Spilt drinks and washing water can fall through a slot in a truck's plastic hood, right above live contactors. Catch them and lead them away. The mount is a vertical steel face with two M5 threads, 20 mm apart on a level line; the front one is the datum. The slot, 50 mm long outward and 10 wide, is centred 22 mm behind it and 78 mm out from the face, and the hood's underside around it is at least 61 mm up. The contactors' tops lie 58 mm below the threads, and their cables reach 152 mm out. The hood's wall stands 187 mm out. A switch's mounting ear begins 33 mm behind the datum on the same face, and its body at 51. 200 a year.

The water has to land beyond the cables at 152 mm and short of the wall at 187. The tray's edge lies 167 mm out, which leaves a 20 mm gap for the water to fall through.

It is one piece of 2 mm sheet, laser-cut and bent. The tab on the face is 40 mm wide and ends 3 mm short of the switch's ear. The floor bends off its top and falls 8° outward, 23 mm over its 164 mm length, so nothing stands on it. Past the tab it widens to the rear, to 52 mm between the side bends, so the slot lies well inside.

Lips 14 mm high along both sides keep the water on its way; the outer end is open. Since the tray will be wet at times, it is zinc-plated DC01.

CAD program (FreeCAD, mm):

```python
"""Drip tray. Under the hood's slot: it leads what falls through past the contactors and their cables, and drops it just short of the hood's wall.
Outward is -x, to the rear +y, up +z. The mount's face lies at x = -188, and the datum, its front thread, at y = 6, z = 620."""

import FreeCAD as App
import Part
from FreeCAD import Vector
import math

CLEAR = {3: 3.4, 4: 4.5, 5: 5.5, 6: 6.6, 8: 9, 10: 11, 12: 13.5, 14: 15.5}  # ISO 273 clearance holes
BRIDGE_HALF = 188
DRIP_T, DRIP_Z, DRIP_L, DRIP_SLOPE, DRIP_TAB, DRIP_SCREWS = 2, 658, 164, 8, (-4, 36), [(6, 620), (26, 620)]
X = Vector(1, 0, 0)
Y = Vector(0, 1, 0)


def lip(x, y, z, side, length, height, t, r):
    """A bend and its upright flange on the edge of a level sheet with its top at z. Side is the way out along y, and the lip runs from x toward -x."""
    def at(out, up):
        return Vector(x, y + side * out, z + up)

    c = math.sqrt(0.5)
    outer = r + t
    section = Part.Wire([
        Part.Arc(at(0, -t), at(outer * c, r - outer * c), at(outer, r)).toShape(),
        Part.LineSegment(at(outer, r), at(outer, r + height)).toShape(),
        Part.LineSegment(at(outer, r + height), at(r, r + height)).toShape(),
        Part.LineSegment(at(r, r + height), at(r, r)).toShape(),
        Part.Arc(at(r, r), at(r * c, r - r * c), at(0, 0)).toShape(),
        Part.LineSegment(at(0, 0), at(0, -t)).toShape(),
    ])
    return Part.Face(section).extrude(X * -length)


t, (y0, y1) = DRIP_T, DRIP_TAB
wide = y1 + 12
bottom = DRIP_SCREWS[0][1] - 12
tab = Part.makeBox(t, y1 - y0, DRIP_Z - bottom, Vector(-BRIDGE_HALF - t, y0, bottom))

# The bend from the tab to the floor, with an inner radius of t
hinge = Vector(-BRIDGE_HALF - 2 * t, 0, DRIP_Z)
edge = Part.makePolygon([
    Vector(-BRIDGE_HALF, y0, DRIP_Z),
    Vector(-BRIDGE_HALF, y1, DRIP_Z),
    Vector(-BRIDGE_HALF - t, y1, DRIP_Z),
    Vector(-BRIDGE_HALF - t, y0, DRIP_Z),
    Vector(-BRIDGE_HALF, y0, DRIP_Z),
])
bend = Part.Face(edge).revolve(hinge, Y * -1, 90 + DRIP_SLOPE)

# The floor and its lips are drawn level, then tilted about the bend's axis
top = hinge.z + 2 * t
outline = [(0, y0), (0, y1), (12, y1), (24, wide), (DRIP_L, wide), (DRIP_L, y0), (0, y0)]
floor = Part.Face(Part.makePolygon([Vector(hinge.x - d, y, top) for d, y in outline])).extrude(Vector(0, 0, -t))
lips = [lip(hinge.x - 28, y, top, side, DRIP_L - 28, 10, t, t) for y, side in ((y0, -1), (wide, 1))]
floor = floor.multiFuse(lips).rotated(hinge, Y, -DRIP_SLOPE)

tray = tab.multiFuse([bend, floor]).removeSplitter()
for y, z in DRIP_SCREWS:
    tray = tray.cut(Part.makeCylinder(CLEAR[5] / 2, t, Vector(-BRIDGE_HALF, y, z), X * -1))

result = tray
Part.show(result)
```
